In a brushless generator the rotor's field current is made on the shaft itself. This core carries the three-phase winding that makes it.

- It turns at 1,800 rpm inside a fixed ring of eight magnet poles, 202 mm in bore and 50 mm long. The air gap is 1 mm.
- The shaft's seat is 80.08 mm in diameter and 52 mm long, without a keyway, with a shoulder at one end. A relief groove 3 mm wide and 0.5 mm deep lies in the seat at the shoulder.
- Winding: one slot per pole and phase. Each slot takes 12 conductors of five 1.25 mm wires and must hold them against the spin.
- Output is 33 A. In a short circuit the exciter gives about 10 kW for 10 s, which brakes the core with 53 N m.
- The wires must be insulated from the core.
- One per generator, 500 a year.

Eight poles at 1,800 rpm give 120 Hz, so the core is built of stamped 0.5 mm electrical steel, interlocked into a stack 50 long.

- **24 slots:** eight poles times three phases.
- **Slots 8 x 20:** the wires, taken as squares, need 12 x 5 x 1.25² = 94 of 160 mm². The rest is for insulation and winding.
- **Mouths 3 wide, between tips 4 thick:** single 1.25 wires go in, and could be thrown out the same way. So a strip of glass laminate, 0.5 thick and 7 wide, is slid in under the tips of each wound slot, and the tips hold the strip. The copper in one slot pulls only about 100 N.
- **Outside 200:** this gives the air gap of 1.
- **Bore 80, ground, without a keyway:** 0.08 of interference presses on the shaft with about 74 MPa. The core grips over 47 of its 50, beyond the shaft's groove. At a friction of 0.1 that holds 74 x 11,810 mm² x 0.1 x 0.04 m = 3,500 N m, against 53.

Epoxy covers the core before it is wound, all but the bore and the outside. The bore stays bare for the press fit, and the outside for the air gap.

The part in CadQuery (millimetres):

```python
"""Exciter armature."""

import cadquery as cq

EXCITER_SEAT = 80
EXCITER = (695, 745)
EXCITER_D = 200
ARMATURE_SLOTS = (24, 8, 76, 96)  # count, width, inner and outer radius

stock = 0
outer = EXCITER_D
bore = EXCITER_SEAT - stock
length = EXCITER[1] - EXCITER[0]
slots = ARMATURE_SLOTS
mouth = (3, EXCITER_D / 2)

count, width, r0, r1 = slots

slot_cuts = (
    cq.Workplane("XY")
    .polarArray((r0 + r1) / 2, 0, 360, count)
    .box(r1 - r0, width, length)
)
mouth_cuts = (
    cq.Workplane("XY")
    .polarArray(mouth[1], 0, 360, count)
    .box(12, mouth[0], length)
)

result = (
    cq.Workplane("XY")
    .circle(outer / 2)
    .circle(bore / 2)
    .extrude(length / 2, both=True)
    .cut(slot_cuts)
    .cut(mouth_cuts)
)
```
